Everything in a robot's head hangs on this frame, which nods on one servo; two are needed a year, for indoor use. From the head's centre (x left, y back, z up, mm), the nod horn's face is at x = 24.6, its axis at y 15, z −29, with four M2.5 threads on an 11 mm radius; it peaks at 10.6 N m. Seven micro servos (body 22.8 × 12.2, ears drilled 27.8 apart) have their ears' undersides on these axes: eye tilt (−6, −72, 10), jaw (4, −46, −66) and lip (4, −46, −40), all facing +x; brows (±20, −44, 58), facing outward; lip corners (±50, −42, −62), facing forward. Each body reaches 16.7 from its axis on its long side, which lies to the back on the first three and down on the other four. The front shell's lugs end at y = −24, at x, z = (±74, 0) and (0, 78); the back shell rests at y = 4, at (±66, 34). Boards behind need M3 threads at (±23, 32) and (±30, 62).

Seats that face three ways would take many milled brackets. One powder-printed PA12 piece holds them all in register, and needs no tooling for two a year.

Its base is an upright disc of 172 mm diameter and 4 mm thickness, between the face servos and the boards. The front shell screws straight against it, and two 24 mm posts reach back to the rear shell.

Each servo sits on a 5 mm plate with a window 0.3 mm clear of its body all round, and 1.6 mm pilot holes for tapping screws. Metal inserts take the boards' M3 screws, and 3 mm bosses give them depth. Their holes are 4.0 mm: 4.6 mm is the inserts' own size over the knurls, and would leave them no grip.

A 6 mm arm runs to the nod horn. It widens to 43 mm at the disc, to spread the nod torque. Four 26 mm holes pass the leads. Three lie at x = ±38. There the fourth, at z = −28, would run 5.6 mm under the arm's foot and take a third of its hold on the disc, so it lies at x = 46, 2.4 mm clear of the foot.

For the servo's peak, 4 mm would be too thin. If someone holds the face, 9.5 N m cross the disc between the upper lead holes: at 4 mm, 30 MPa if its whole width shares them, and 71 if only the 50 mm between the holes does, while PA12 yields at about 45. So the disc grows to 7 mm toward the back, over x = ±64 and z = −55 to 26, which brings the 71 down to 23. Above that it stays at 4 mm, to leave the boards their seats. There 7.1 N m are left: 35 MPa over 75 mm, if they spread at 45° past the holes.

The part in build123d (millimetres):

```python
"""Skull frame."""

import functools
import math
from types import SimpleNamespace as Sizes
from build123d import *

X, Y, Z, O = Vector(1, 0, 0), Vector(0, 1, 0), Vector(0, 0, 1), Vector(0, 0, 0)
HEAD_AT = Vector(0, -15, 29)  # from the nod axis
CLEAR = {2: 2.4, 2.5: 2.9, 3: 3.4, 4: 4.5, 5: 5.5, 6: 6.6, 8: 9}
BOARD = Sizes(length=52, width=34, t=1.6, holes=46, first=6, gap=8, rows=(10, -10), plug=5, inlet=-14,
              sockets=(("serial", -20.5), ("valve", -11.5), ("angle", -3), ("valve", 5.5), ("angle", 14), ("serial", 21.5)))
SERVO = Sizes(tail=44.8, nose=13.7, half=16.8, deep=44, horn=2.6, horn_d=26, horn_holes=11, holes=12, screw=2.5)
NOD_ARM = 6
MICRO = Sizes(length=22.8, width=12.2, axis=6.1, up=6.8, down=15.9, ears=32.3, ear_t=2.5, holes=27.8, collar=4, spline=4.8, spline_h=3)
SEAT_T = 5
BULKHEAD = Sizes(y=-20, t=4, r=86, extra=3, leads=((38, 8), (-38, 8), (46, -28), (-38, -28)), screws=((74, 0), (-74, 0), (0, 78)), back=((66, 34), (-66, 34)), post=24, stack=32)
SERVO_BOARD = Sizes(z=62, size=(52, 20, 10), pitch=60)
EYE_AT = Vector(48, -72, 10)
BROW_AT = Vector(20, -44, 58)
JAW_AT, LIP_AT, CORNER_AT = Vector(4, -46, -66), Vector(4, -46, -40), Vector(50, -42, -62)
INSERT = Sizes(d=4.6, hole=4, length=5.7, thread=3)  # d is over the knurls, which bite into the smaller hole
route_cards = {}  # for each piece: its turned profile, its shape before drilling, its holes and its threads


def piece(make):
    """Builds a piece once and keeps its route card."""
    built = {}

    @functools.wraps(make)
    def once(*sizes):
        global _card
        if repr(sizes) not in built:
            _card = Sizes(profile=None, blank=None, holes=[], threads=[])
            built[repr(sizes)] = part = make(*sizes)
            route_cards[id(part)] = _card
        return built[repr(sizes)]

    return once


def polar(r, degrees):
    return r * math.cos(math.radians(degrees)), r * math.sin(math.radians(degrees))


def joined(runs):
    """The face inside runs of one point, two (a line) or three (an arc), joined by lines."""
    edges = []
    for run, following in zip(runs, runs[1:] + runs[:1]):
        if len(run) > 1:
            edges.append(Edge.make_three_point_arc(*run) if len(run) == 3 else Edge.make_line(*run))
        if (run[-1] - following[0]).length > 1e-6:
            edges.append(Edge.make_line(run[-1], following[0]))
    return Face(Wire(edges))


def corners(*points):
    """A polygon of (u, v); a third number rounds that corner, or chamfers it if negative."""
    spots, runs = [Vector(p[0], p[1]) for p in points], []
    for k, (point, spot) in enumerate(zip(points, spots)):
        size = point[2] if len(point) > 2 else 0
        back, ahead = (spots[k - 1] - spot).normalized(), (spots[(k + 1) % len(spots)] - spot).normalized()
        if size > 0:
            half = math.radians(back.get_angle(ahead)) / 2
            crown = spot + (back + ahead).normalized() * (size / math.sin(half) - size)
            runs.append([spot + back * (size / math.tan(half)), crown, spot + ahead * (size / math.tan(half))])
        else:
            runs.append([spot - back * size, spot - ahead * size] if size else [spot])
    return joined(runs)


def belt(*circles):
    """The outline of a belt laid anticlockwise round circles (u, v, r)."""
    lie = [math.atan2(b[1] - a[1], b[0] - a[0]) - math.acos((a[2] - b[2]) / math.dist(a[:2], b[:2]))
           for a, b in zip(circles, circles[1:] + circles[:1])]
    runs = []
    for k, (u, v, r) in enumerate(circles):
        wrap = (lie[k] - lie[k - 1]) % math.tau
        runs.append([Vector(u, v) + Vector(*polar(r, math.degrees(lie[k - 1] + wrap * t))) for t in ((0, 0.5, 1) if r else (0,))])
    return joined(runs)


def oblong(u0, u1, v0, v1, r=0):
    (u0, u1), (v0, v1) = sorted((u0, u1)), sorted((v0, v1))
    return corners((u0, v0, r), (u1, v0, r), (u1, v1, r), (u0, v1, r))


def disc(r, u=0, v=0):
    return Face(Wire.make_circle(r, Plane((u, v, 0))))


def pad(axis, outlines, start, end, mode=Mode.ADD):
    """Extrudes outlines along "x" (drawn in y, z), "y" (in x, z) or "z" (in x, y)."""
    low, high = sorted((start, end))
    plane = {"x": Plane.YZ.offset(low), "y": Plane.XZ.offset(-high), "z": Plane.XY.offset(low)}[axis]
    with BuildSketch(plane) as sketch:
        add(outlines)
    extrude(sketch.sketch, high - low, dir=plane.z_dir, mode=mode)


def cut(axis, outlines, start=-500, end=500):
    pad(axis, outlines, start, end, Mode.SUBTRACT)


def aim(at, z, x=None):
    return Plane(at, x_dir=x, z_dir=z).location


def stack_feet(place):
    return [(place * Pos(side * BOARD.holes / 2, 0)).position for side in (1, -1)]


HORN_Z = SERVO.deep / 2 + SERVO.horn
NOD_SERVO = aim(O, X, -Y)
MICRO_MIDDLE = MICRO.axis - MICRO.length / 2
EYE_SERVO = aim(X * -6, X, -Y)
LIP_SERVO = aim(O, X, -Y)
CORNER_SERVO = aim(O, -Y, Z)
HEAD_STACK = aim((0, BULKHEAD.y, BULKHEAD.stack), Y, X)
HEAD_INSERTS = [*stack_feet(HEAD_STACK), *[Vector(side * SERVO_BOARD.pitch / 2, BULKHEAD.y, SERVO_BOARD.z) for side in (1, -1)]]


def brow_servo(side):
    return aim(O, X * side, Z)


def mirrored(at, side):
    return Vector(side * at.X, at.Y, at.Z)


def horn_holes(place):
    return [(place * Pos(*polar(SERVO.horn_holes, 90 * k), HORN_Z)).position for k in range(4)]


def ear_holes():
    return [(MICRO_MIDDLE + side * MICRO.holes / 2, 0) for side in (1, -1)]


def servo_seats(places):
    """A plate under the ears of each micro servo, with its window and pilot holes."""
    with Locations(*[place * Pos(MICRO_MIDDLE, 0, -SEAT_T / 2) for place in places]):
        Box(MICRO.ears + 4, MICRO.width + 6, SEAT_T)
    with Locations(*[place * Pos(MICRO_MIDDLE, 0, -MICRO.down / 2) for place in places]):
        Box(MICRO.length + 0.6, MICRO.width + 0.6, MICRO.down + 1, mode=Mode.SUBTRACT)
    with Locations(*[place * Pos(u, v, -SEAT_T / 2) for place in places for u, v in ear_holes()]):
        Cylinder(0.8, SEAT_T + 4, mode=Mode.SUBTRACT)


@piece
def make_skull_frame():
    """From the head's centre: a bulkhead with seats for seven of the face servos, and an arm to the nod servo's horn."""
    b, nod, front = BULKHEAD, -HEAD_AT, BULKHEAD.y - BULKHEAD.t
    with BuildPart() as frame:
        pad("y", disc(b.r), front, b.y)
        pad("y", oblong(-64, 64, -55, 26), b.y, b.y + b.extra)  # thicker where the nod torque crosses the disc
        cut("y", [disc(13, x, z) for x, z in b.leads])  # ways for the leads, clear of the arm's foot
        pad("y", [disc(5, x, z) for x, z in b.back], b.y, b.y + b.post)
        pad("y", [disc(4.5, foot.X, foot.Z) for foot in HEAD_INSERTS], front - 3, front)
        pad("x", belt((nod.Y, nod.Z, 16), (b.y, nod.Z + 22, 0), (b.y, nod.Z - 22, 0)), HORN_Z, HORN_Z + NOD_ARM)
        pad("x", oblong(EYE_AT.Y + 22, front, EYE_AT.Z - 9, EYE_AT.Z + 9), -6 - SEAT_T, -6)
        for side in (1, -1):
            pad("x", oblong(BROW_AT.Y + 8, front, BROW_AT.Z - 20, BROW_AT.Z + 10), side * BROW_AT.X, side * (BROW_AT.X - SEAT_T))
            for u in (7, -9):
                pad("y", oblong(side * (CORNER_AT.X + u), side * (CORNER_AT.X + u + 2), CORNER_AT.Z - 6, CORNER_AT.Z + 12), CORNER_AT.Y + SEAT_T, front)
        servo_seats([Pos(0, EYE_AT.Y, EYE_AT.Z) * EYE_SERVO, Pos(JAW_AT) * LIP_SERVO, Pos(LIP_AT) * LIP_SERVO,
                     *[Pos(mirrored(BROW_AT, side)) * brow_servo(side) for side in (1, -1)],
                     *[Pos(mirrored(CORNER_AT, side)) * CORNER_SERVO for side in (1, -1)]])
        cut("x", [disc(CLEAR[SERVO.screw] / 2, hole.Y, hole.Z) for hole in horn_holes(Pos(nod) * NOD_SERVO)], HORN_Z, HORN_Z + NOD_ARM)
        cut("y", [disc(CLEAR[3] / 2, x, z) for x, z in b.screws], front, b.y)
        cut("y", [disc(1.15, x, z) for x, z in b.back], front, b.y + b.post)
        cut("y", [disc(INSERT.hole / 2, foot.X, foot.Z) for foot in HEAD_INSERTS], front - 3, b.y)
    return frame.part


result = make_skull_frame()
```
